- Insulates the copper wires from the steel in one slot of a 230/400 V motor stator.
- The steel core is 70 mm long. Its slot runs from radius 30 to 42 mm and widens from 4 to 7.2 mm, with corner radii of 1.2 mm.
- 105 enamelled wires of 0.56 mm fill the slot, and bend sideways where they leave the core.
- A separate film strip shuts the slot's mouth. It lies inside the liner and reaches out to radius 34 mm.
- Everything is dipped in varnish afterwards.
- The liner must take little of the slot's room.
- 240,000 a year.

At 240,000 a year this has to be a cut and folded strip. Polyester film, 0.25 mm thick, folds into a channel that follows the slot's floor and sides, and takes only that thickness from each wall.

It is 75 mm long, so 2.5 mm stands out at each end of the core. There the wires bend over film and not over the steel's edge.

The sides stop at radius 31.2 mm, where the slot's inner corners begin to curve, so the film has no lip to fold round. The strip that shuts the mouth laps 2.8 mm inside them and leaves no bare steel facing the wires. The folds follow the slot's 1.2 mm corners and lie flat, and the varnish fixes the liner.

Until the varnish sets, the wires can drag the liner along the slot as they go in. Plain ends would not hold it, and a slip of 2.5 mm would leave the wires bending over the steel's edge at one end. So the strip is cut 79 mm long and 2 mm is folded back outward at each end, before the channel is folded. The folded liner is 75 mm long, with 71 mm between the cuffs, so that both spring out past the core's ends even if the core is a 0.5 mm sheet too long. They stop the liner at the core's end faces after a slip of 0.5 mm, and 2 mm of film still stands out.

The part in FreeCAD (millimetres):

```python
"""Slot liner."""

import FreeCAD as App
import Part
from FreeCAD import Vector

CORE_H = 70
SLOT = [(30, -2), (42, -3.6), (42, 3.6), (30, 2)]
SLOT_R = 1.2
FILM = 0.25
CUFF = 2.5
FOLD = 2
LINER_FROM = 31.2


def slot(films=0):
    """A stator slot, less so many layers of film."""
    points = [Vector(x, y, -CUFF) for x, y in SLOT]
    room = Part.Face(Part.makePolygon(points + points[:1]))
    if films:
        room = room.makeOffset2D(-films * FILM, join=2)
    body = room.extrude(Vector(0, 0, CORE_H + 2 * CUFF))
    corners = [e for e in body.Edges if e.BoundBox.ZLength > CORE_H]
    return body.makeFillet(SLOT_R - films * FILM, corners)


layer = 0
edge = LINER_FROM

# The ends are folded back outward: two layers, less the outer one between the folds
channel = slot(layer - 1).cut(slot(layer + 1))
between = Part.makeBox(20, 20, CORE_H + 2 * (CUFF - FOLD), Vector(edge - 5, -10, FOLD - CUFF))
channel = channel.cut(between.cut(slot(layer)))

# Keep the part beyond the edge
beyond = Part.makeBox(20, 20, CORE_H + 4 * CUFF, Vector(edge, -10, -2 * CUFF))
channel = channel.common(beyond)

result = channel
Part.show(result)
```
